Once a load port's table has been levelled on set screws, a gap of nominally 0.5 mm, which can come out anywhere up to 1 mm, remains at four places between its underside and the bracket flanges that carry it, and it must be filled so that clamping cannot bend the table. At each place two M4 screws, 12 mm apart and already in position but slack, pass through the gap 6 mm in from the flange's free edge, which is where the filler has to enter; a levelling screw stands 24 mm along the flange from the pair's middle. An operator leaning with 250 N on the table's front edge, in line with one side's places, puts 290 N on the front one, and 400 fillers are needed a year.

The screws are already in place when the gap is known, so the shim has two open slots instead of holes. It slides in from the flange's edge and round both screws at once. The slots are 4.5 mm wide, 12 mm apart, and end so that the screws sit on the shim's centre line, with 3.75 mm of metal joining the fingers behind them.

It measures 28 × 12 mm. The width brings its outer edge level with the flange's, and the length stays 8 mm clear of the levelling screw. About 265 mm² is left to bear, so 290 N gives 1.1 MPa. The clamping force passes straight through steel at the screws.

Shim stock in stainless steel 304 comes at 0.05, 0.1, 0.2 and 0.5 mm, so no thickness needs machining. A laser cuts the same outline from each, and nothing is folded.

One thickness is not enough. In a gap of 1 mm, a single shim of 0.5 mm leaves 0.5 mm open, and clamping would still bend the table; into a gap under 0.5 mm it does not go at all. So each place gets a set of five: one shim of 0.5 mm, two of 0.2 mm, one of 0.1 mm and one of 0.05 mm. They make up every step of 0.05 mm to 1.05 mm. The fitter measures each gap with a feeler gauge, picks the shims that leave less than 0.05 mm, and slides them in as one stack. Clamping can pull the table down by no more than that remainder. The 400 places a year take 2000 shims at most, as those left over serve the next port.

CAD program (build123d, mm):

```python
"""Table shim. Its two slots open toward -y, so that it slides in round the slackened screws."""

from build123d import *

CLEAR = {3: 3.4, 4: 4.5, 5: 5.5, 6: 6.6, 8: 9}  # clearance holes to ISO 273
SHIM_SIZE = (28, 12)
SHIM_T = 0.5  # for the nominal gap; the same outline is also cut from 0.05, 0.1 and 0.2 stock, to be stacked
SHIM_PITCH = 12


def grid(middles, du, dv):
    return [(u + a, v + b) for u, v in middles for a in sorted({-du / 2, du / 2}) for b in sorted({-dv / 2, dv / 2})]


long, wide = SHIM_SIZE
with BuildPart() as shim:
    with BuildSketch():
        RectangleRounded(long, wide, 1)
        with Locations(*grid([(0, -wide / 2)], SHIM_PITCH, 0)):
            SlotCenterToCenter(wide, CLEAR[4], rotation=90, mode=Mode.SUBTRACT)
    extrude(amount=SHIM_T)

result = shim.part
```
